Please design a housing that holds a light sensor in the wall of a space probe and lets it look straight out. Three a year.

Datum: the wall's outer face, on the sensor's axis.
- The wall is 8 mm thick there, with a 12.2 mm hole. Behind it there is free room for 20 mm.
- A foil blanket hangs with its outer face 6 mm in front of the wall. Its opening is 21 mm across, and the housing should fill it and stand slightly proud.
- The photodiode is a TO-18 can, 4.7 mm across and 4.7 high, on a 5.4 mm flange with a tab reaching 3.7 mm from the axis. Its leads leave to the rear.
- An opal glass disc, 12 mm across and 2 thick, covers it.

It sees launch vibration, vacuum and -60 °C.

Everything here is round and on one axis, so it is turned, in 303 stainless steel.

The head is 20 mm across, leaving 0.5 mm all round in the blanket's opening. At 7 mm high it stands 1 mm proud of the foil. The glass lies flush in a seat 12.1 mm wide and 2 deep, and is glued.

The diode comes from behind through an 8 mm bore, wide enough for its tab. Its flange stops on a shoulder level with the wall's face, and the can enters a 4.8 mm bore. The shoulder holds it only toward the front, so dabs of glue at the flange's rim keep it from shaking out to the rear, and the air leaves between them. Its top ends 0.3 mm short of the glass, so the two never touch.

The 12 mm stem is threaded M12 x 1 and 16 mm long. That passes the 8 mm wall and a 6 mm nut with 2 mm to spare; its own wall is about 1.4 mm under the thread. The stem is turned first, then held in soft jaws for the glass seat.

The part in CadQuery (millimetres):

```python
"""Sensor housing. The photodiode comes from behind, and its flange stops at z = 0."""

import cadquery as cq

SENSOR_D = 20
LENS_GAP = 0.1
SENSOR_HEAD, SENSOR_STEM, SENSOR_STEM_L, DIFFUSER_D, DIFFUSER_T = 7, 12, 16, 12, 2
DIODE_D = 4.7
DIODE_WAY = 8

stem, seat, bore, way = SENSOR_STEM / 2, (DIFFUSER_D + LENS_GAP) / 2, (DIODE_D + LENS_GAP) / 2, DIODE_WAY / 2

# Half section of a round piece, from (radius, z) points.
housing = (
    cq.Workplane("XZ")
    .polyline([
        (way, -SENSOR_STEM_L),
        (stem - 0.7, -SENSOR_STEM_L),
        (stem, 0.7 - SENSOR_STEM_L),
        (stem, 0),
        (SENSOR_D / 2, 0),
        (SENSOR_D / 2, SENSOR_HEAD - 1),
        (SENSOR_D / 2 - 1, SENSOR_HEAD),
        (seat, SENSOR_HEAD),
        (seat, SENSOR_HEAD - DIFFUSER_T),
        (bore, SENSOR_HEAD - DIFFUSER_T),
        (bore, 0),
        (way, 0),
    ])
    .close()
    .revolve(360, (0, 0, 0), (0, 1, 0))
)

result = housing
```
